Each end of a robot's vertical stroke needs a cushion between a collar on the shaft and a stop face. There are two per arm, so 1,000 a year, and one design should serve both.

The shaft is 16 mm and greased. The collars are 34 mm across. One stop face is a ring 32 mm outside and 17 inside. The other is 34 by 17 mm, with six 6 mm recesses on a 25 mm circle. At the end of the working range each collar is 10 mm from its stop face, and at least 3 mm of that must stay free. A cover leaves 36 mm across at the upper one.

The moving mass is 6.4 kg at 0.83 m/s, and the turning nut and motor act, by estimate, like 8 kg more. After the impact the drive may go on pushing with 400 N.

Grease on the shaft rules out natural rubber, so this is nitrile, NBR. A flat ring does the job, and a steel-rule die cuts it from sheet with no mould to pay for.

The ring is 32 mm outside and 17 inside, which matches the smaller stop face and leaves 0.5 mm round the shaft. At 6 mm thick it leaves 4 mm free beyond the working range.

The impact brings ½ × 14.4 × 0.83² = 5.0 J. If the ring gives 3 mm, the mean force is 1.7 kN; that is an estimate, still to be tested. Rubber keeps its volume, so a ring squeezed from 6 to 3 mm swells to between 42 and 46 mm across. The cover at the upper ring leaves only 36 mm, and would be struck after about 1.5 mm, so that the ring couldn't give its 3 mm there. Its designer is therefore asked for a recess in its rim, 48 mm across and 14 mm deep, which ends 1 mm below the ring. Further down the 36 mm stay, so that little can fall past the stop face into the drive. The cover at the lower ring leaves 44 mm, which the widest swelling would strike too, and its designer is asked for 48 mm inside. Over the recessed face 408 mm² of rubber is supported, so the drive's 400 N presses it with 1 MPa. The ring has no holes or lips and is bonded to its stop face, either way up.

The part in CadQuery (millimetres):

```python
"""Stroke buffer."""

import cadquery as cq

STROKE_BUFFER_D = 32
STROKE_BUFFER_T = 6
SHAFT_ROOM = 17

result = (
    cq.Workplane("XY")
    .circle(STROKE_BUFFER_D / 2)
    .circle(SHAFT_ROOM / 2)
    .extrude(STROKE_BUFFER_T)
)
```
